Design the strip on which a steel fuel tank rests in the folded tray of a generator skid. The tray's floor is 618 mm wide between its walls and the tank's flat bottom 606 mm; six strips lie across the tray and share a full tank of about 220 kg, with jolts of 2 g. The tray may be wet and splashed with diesel, the tank's coating must stay at least 2 mm clear of it, the strips must stay put while the tank is lowered on them, and the yearly need is 2,400.

Water held between two coated sheets would rust both, so the strip's main job is a gap. I take 3 mm NBR, which bears diesel and leaves room for some squeeze above the 2 mm asked.

Each strip is 50 x 560 mm. At rest it carries 220 x 9.81 / 6 = 360 N, or 0.013 MPa; a 2 g jolt on top of the weight only trebles that, so the rubber hardly sinks. The length supports nearly the whole width of the tank, yet ends 29 mm short of each tray wall, clear of the bends and open for water to run past.

The rubber comes as self-adhesive sheet, so the strip stays where it is laid. A steel-rule die blanks it in one stroke, and 4 mm corner radii keep the corners from peeling.

CAD program (build123d, mm):

```python
"""Tank pad."""

from math import radians, sin, tan
from build123d import *

TANK_PAD, TANK_PAD_T = (50, 560), 3
X, Y, Z = Vector(1, 0, 0), Vector(0, 1, 0), Vector(0, 0, 1)
WAYS = {"x": X, "y": Y, "z": Z}


def across(axis, at):
    return {"x": Plane.YZ.offset(at), "y": Plane.XZ.offset(-at), "z": Plane.XY.offset(at)}[axis]


def blended(points, radii, close=False):
    """A line through points, with a tangent arc at each corner that has a radius."""
    points, spans = [Vector(p) for p in points], []
    for k, (p, r) in enumerate(zip(points, radii)):
        if r and (close or 0 < k < len(points) - 1):
            a, b = (points[k - 1] - p).normalized(), (points[(k + 1) % len(points)] - p).normalized()
            half = radians(a.get_angle(b)) / 2
            spans.append((p + a * (r / tan(half)), p + (a + b).normalized() * (r / sin(half) - r), p + b * (r / tan(half))))
        else:
            spans.append((p,))
    edges = []
    for k, span in enumerate(spans):
        if len(span) == 3:
            edges.append(Edge.make_three_point_arc(*span))
        onward = spans[(k + 1) % len(spans)][0]
        if (close or k < len(spans) - 1) and (onward - span[-1]).length > 1e-6:
            edges.append(Edge.make_line(span[-1], onward))
    return Wire(edges)


def outline(*points):
    """A sketch from corners (u, v) or (u, v, radius)."""
    return Sketch([Face(blended([p[:2] for p in points], [p[2] if len(p) > 2 else 0 for p in points], close=True))])


def symmetric(*points):
    """An outline from its half at positive u."""
    return outline(*points, *[(-p[0], *p[1:]) for p in reversed(points)])


def repeated(sketch, places):
    return Sketch([place * face for face in sketch.faces() for place in places])


def at_centres(sketch, centres):
    return repeated(sketch, [Pos(*centre) for centre in centres])


def rects(width, height, centres=((0, 0),), r=0):
    return at_centres(symmetric((width / 2, -height / 2, r), (width / 2, height / 2, r)), centres)


def pad(axis, span, sketch, mode=Mode.ADD):
    """Extrudes a sketch over a span of an axis, or of a plane's normal."""
    low, high = sorted(span)
    plane, way = (axis.offset(low), axis.z_dir) if isinstance(axis, Plane) else (across(axis, low), WAYS[axis])
    return extrude(plane * sketch, high - low, dir=way, mode=mode)


with BuildPart() as p:
    pad("z", (0, TANK_PAD_T), rects(*TANK_PAD, r=4))

result = p.part
```
